Design the arm that carries one motor of a 1.75 kg quadcopter. Datum: the hub's axis and the underside of the upper hub plate; x runs outward.

- The root sits between two hub plates, 17 mm apart. M2.5 screws come from above at x = 46 and 64 and from below at x = 64, all 10.5 mm either side of the centre line.
- Two 2.4 mm supply leads pass under the root, 3.6 mm either side of the centre line and 14 mm below the datum.
- The motor, 27 mm across its base and 28.4 mm across its bell, has its axis at x = 240. Its seat is 11.5 mm above the datum and leans 4° toward the hub. M3 threads lie on two crossing diagonals, 16 and 19 mm apart.
- Three motor leads leave toward the hub and must reach the underside.
- A 57 x 24 x 8 mm controller is tied below, from x = 117 outward.
- A 4 x 150 mm carbon rod is available as a stiffener.
- Peak thrust 9 N upward.
- 1,200 a year.

Thrust bends the root with 9 x (240 - 64) = 1,580 N·mm, and stiffness matters more than strength. At 1,200 a year a mould pays, so pad, beam and bosses become one shot in 30% glass-filled nylon.

The beam narrows from 30 to 17 mm and from 9 to 5 mm deep, as the moment falls toward the motor. A 7.2 mm spine and two side rails are joined by slanting ribs. All the windows run straight through and widen downward, so the truss needs no slides. The rod goes into a groove low in the spine, open below, where lift puts the arm in tension.

At the root, 7 mm bosses take brass inserts in 3.5 mm holes. Only the two outer bosses reach the lower plate, so the supply leads pass between them.

The 42 mm pad has a 3 mm floor, with four vents outside the motor's base. A 14 x 8 mm opening at x = 209 lets the motor leads down to the controller.

The model, in CadQuery:

```python
"""Arm."""

from math import atan2, cos, degrees, radians, sin, tan
import cadquery as cq

DRAFT = 1
SCREW_HOLE = 2.7
INSERT_HOLE = 3.5
ROOT_H = 17
ROTOR_R, RISE = 240, 4
ROOT_X, KNEE_X, ROOT_HALF = 42, 76, 15
ARM_MID, ARM_TIP = (145, 10.5), (224, 8.5)  # x, half width
BELLY_IN, BELLY_OUT = (88, 9), (216, 5)  # x, depth
RAIL_T, RIB_T, SPINE_HALF, ROOT_DEPTH, ROOT_RAIL_T = 2.4, 1.6, 3.6, 7, 3.2
CREASE_DEPTH, FACET = 4, 7  # below the crease the flanks lean in
ROOT_SCREWS_X, ROOT_SCREW_Y, BOSS_D, BOSS_HOLE_L = (46, 64), 10.5, 7, 6
FOOT_X = ROOT_SCREWS_X[1]  # the foot screws come from below, into the outer bosses only
ROOT_SCREWS = [(x, y) for x in ROOT_SCREWS_X for y in (-ROOT_SCREW_Y, ROOT_SCREW_Y)]
FOOT_SCREWS = [(FOOT_X, y) for y in (-ROOT_SCREW_Y, ROOT_SCREW_Y)]
KEEL_DEPTH, KEEL_POCKET, KEEL_POCKET_X = 11, (16, 3.4, 4), 53  # the spine runs on through the root
LATTICE_X, LATTICE_PITCH, LATTICE_COUNT = 83, 7, 17
LEAD_HOLE_X, LEAD_HOLE = 209, (14, 8)
ROD_D, ROD_X, ROD_L, ROD_DEPTH, ROD_SLOPE, ROD_OVERRUN = 4, 50, 150, 8.9, 5.4, 9  # bonded low in the spine, from between the root screws
PAD_D, PAD_T, PAD_FLOOR, PAD_RIM, PAD_SEAT_D, PAD_HOLE_D = 42, 5, 3, 2.6, 29, 9
RIM_ARC = 300
PAD_Z = (ROTOR_R - KNEE_X) * tan(radians(RISE))
MOTOR_HOLES = [(r * cos(radians(a)), r * sin(radians(a))) for r, a in ((8, 45), (9.5, 135), (8, 225), (9.5, 315))]  # 16 x 19 motor pattern


def slab(size, z=0, radius=0, at=(0, 0)):
    """A rectangle at height z."""
    sketch = cq.Sketch().rect(size[0], size[1])
    if radius:
        sketch = sketch.vertices().fillet(radius)
    return cq.Workplane("XY", origin=(at[0], at[1], z)).placeSketch(sketch)


def cone(bottom, top, height, at):
    """An upright cone, standing on a point."""
    return cq.Solid.makeCone(bottom, top, height, cq.Vector(at))


def arm_top(x):
    return max(x - KNEE_X, 0) * tan(radians(RISE))


def arm_half_width(x):
    """On the parabola through knee, middle and tip."""
    marks = [(KNEE_X, ROOT_HALF), ARM_MID, ARM_TIP]
    return sum(w * (x - marks[i - 1][0]) * (x - marks[i - 2][0]) / ((at - marks[i - 1][0]) * (at - marks[i - 2][0])) for i, (at, w) in enumerate(marks))


BELLY = [(x, arm_top(x) - depth) for x, depth in (BELLY_IN, BELLY_OUT)]
BELLY_SLOPE = degrees(atan2(BELLY[1][1] - BELLY[0][1], BELLY[1][0] - BELLY[0][0]))
ON_PAD = cq.Location((ROTOR_R, 0, PAD_Z), (0, -RISE, 0))
ON_ROD = cq.Location((ROD_X, 0, -ROD_DEPTH), (0, 90 - ROD_SLOPE, 0))


def arm_belly(x):
    return BELLY[0][1] + (x - BELLY[0][0]) * tan(radians(BELLY_SLOPE))


def lattice_window(index, side):
    """One window of the truss; they point at the spine and at the side rail in turn."""
    x = LATTICE_X + index * LATTICE_PITCH
    wide, narrow = LATTICE_PITCH - RIB_T - 1.2, 0.7
    inner, outer = (wide, narrow) if index % 2 else (narrow, wide)
    edge = lambda at: side * (arm_half_width(at) - RAIL_T)
    corners = [(x - inner, side * SPINE_HALF), (x + inner, side * SPINE_HALF), (x + outer, edge(x + outer)), (x - outer, edge(x - outer))]
    return (
        cq.Workplane("XY", origin=(0, 0, arm_belly(x) - 1))
        .polyline(corners[::side]).close()
        .extrude(BELLY_IN[1] + 3, taper=DRAFT)
    )


def arm_beam(root, depth, taper):
    """The beam of the arm, without its pad, narrowing downwards from z = 0."""
    plan = (
        cq.Workplane("XY")
        .moveTo(*ARM_TIP)
        .threePointArc(ARM_MID, (KNEE_X, ROOT_HALF))
        .lineTo(root, ROOT_HALF)
        .lineTo(root, -ROOT_HALF)
        .lineTo(KNEE_X, -ROOT_HALF)
        .threePointArc((ARM_MID[0], -ARM_MID[1]), (ARM_TIP[0], -ARM_TIP[1]))
        .close()
        .val()
    )
    foot = plan.offset2D(-depth * tan(radians(taper)), "intersection")[0]
    return cq.Solid.makeLoft([plan, foot.moved(cq.Location((0, 0, -depth)))])


def arm_top_cores():
    # the root inserts' holes, and a pocket that thins the spine over the rod
    holes = cq.Workplane("XY").pushPoints(ROOT_SCREWS).circle(INSERT_HOLE / 2).extrude(-BOSS_HOLE_L)
    return holes.union(slab(KEEL_POCKET, 0, 1, (KEEL_POCKET_X, 0)).extrude(-KEEL_POCKET[2], taper=DRAFT))


end = ROTOR_R + PAD_D / 2 + 2
side_view = [(ROOT_X - 1, 0), (KNEE_X, 0), (end, arm_top(end)), (end, arm_top(end) - PAD_T), BELLY[1], BELLY[0], (KNEE_X, -9.5),
             (FOOT_X + 4, -ROOT_H), (FOOT_X - 7, -ROOT_H), (FOOT_X - 13, -ROOT_DEPTH), (ROOT_X - 1, -ROOT_DEPTH)]
pad_top = arm_top(end)
crease = cq.Location((KNEE_X, 0, -CREASE_DEPTH), (0, -RISE, 0)) * cq.Location((-KNEE_X, 0, 0))

height = pad_top + ROOT_H + 1
beam = arm_beam(ROOT_X, height, DRAFT / 1.5).moved(cq.Location((0, 0, pad_top)))
pad = cone(PAD_D / 2 - height * tan(radians(DRAFT / 1.5)), PAD_D / 2, height, (ROTOR_R, 0, pad_top - height))
arm = (
    cq.Workplane(obj=beam)
    .union(pad)
    .intersect(cq.Workplane("XZ").polyline(side_view).close().extrude(PAD_D, both=True))
)
facets = slab((2 * LEAD_HOLE_X, PAD_D)).extrude(-ROOT_H).cut(arm_beam(ROOT_X - 10, ROOT_H + 1, FACET))
arm = arm.cut(cq.Workplane(obj=facets.val().moved(crease)))

# root bay with its spine, cross rib and insert bosses
bay = (KNEE_X - ROOT_X - RAIL_T, 2 * (ROOT_HALF - ROOT_RAIL_T))
arm = (
    arm.cut(slab(bay, -ROOT_H - 1, 1, (KNEE_X - bay[0] / 2, 0)).extrude(ROOT_H + 2, taper=DRAFT / 1.5))
    .union(slab((KNEE_X - ROOT_X, 2 * SPINE_HALF), at=((KNEE_X + ROOT_X) / 2 + 1, 0)).extrude(-KEEL_DEPTH, taper=DRAFT / 1.5))
    .union(slab((RAIL_T, 2 * ROOT_SCREW_Y), at=(FOOT_X, 0)).extrude(-KEEL_DEPTH, taper=DRAFT / 1.5))
)
for x, depth in zip(ROOT_SCREWS_X, (ROOT_DEPTH, ROOT_H)):
    for y in (ROOT_SCREW_Y, -ROOT_SCREW_Y):
        arm = arm.union(cone(BOSS_D / 2 - depth * tan(radians(DRAFT / 1.5)), BOSS_D / 2, depth, (x, y, -depth)))
        arm = arm.cut(cone(SCREW_HOLE / 2 + 0.2, SCREW_HOLE / 2, ROOT_H, (x, y, -depth)))
arm = arm.cut(
    cq.Workplane("XY", origin=(0, 0, -ROOT_H)).pushPoints(FOOT_SCREWS).circle(INSERT_HOLE / 2).extrude(BOSS_HOLE_L)
)
arm = arm.cut(arm_top_cores())

# truss, opening for the motor leads, groove for the rod
for index in range(LATTICE_COUNT):
    for side in (1, -1):
        arm = arm.cut(lattice_window(index, side))
arm = arm.cut(slab(LEAD_HOLE, arm_belly(LEAD_HOLE_X) - 1, 2, (LEAD_HOLE_X, 0)).extrude(PAD_T + 3, taper=DRAFT))
r = ROD_D / 2 + 0.05
groove = (
    cq.Workplane(cq.Plane(ON_ROD))
    .workplane(offset=-ROD_OVERRUN)
    .moveTo(0, r)
    .threePointArc((-r, 0), (0, -r))
    .lineTo(7, -r - 0.15)
    .lineTo(7, r + 0.15)
    .close()
    .extrude(ROD_L + 2 * ROD_OVERRUN)
)
arm = arm.cut(groove)

# motor pad: cored from below, four vents, a low rim
core = cq.Workplane(
    obj=cone(PAD_D / 2 - PAD_RIM + 0.1, PAD_D / 2 - PAD_RIM - 0.1, 10, (ROTOR_R, 0, PAD_Z - 10))
).cut(
    cq.Workplane(cq.Plane(ON_PAD)).workplane(offset=-PAD_FLOOR).rect(2 * PAD_D, 2 * PAD_D).extrude(PAD_D)
)
arm = arm.cut(core)
vents = (
    cq.Sketch()
    .circle(PAD_D / 2 - PAD_RIM - 0.6)
    .circle(PAD_SEAT_D / 2, mode="s")
    .rect(PAD_D, 8, mode="s")
    .rect(8, PAD_D, mode="s")
    .circle(PAD_HOLE_D / 2)
    .push([(x + 0.1, y) for x, y in MOTOR_HOLES])
    .circle(1.75)
)
arm = arm.cut(cq.Workplane("XY", origin=(ROTOR_R, 0, PAD_Z)).placeSketch(vents).extrude(PAD_T, both=True))
rim_start = ON_PAD * cq.Location((0, 0, 0), (0, 0, 1), -RIM_ARC / 2) * cq.Location((0, 0, 0), (1, 0, 0), 90)
rim = (
    cq.Workplane(cq.Plane(rim_start))
    .moveTo(PAD_D / 2 - PAD_RIM / 2, -0.5)
    .circle(PAD_RIM / 2 - 0.15)
    .revolve(RIM_ARC, (0, 0, 0), (0, 1, 0))
)
arm = arm.union(rim)

result = arm
```
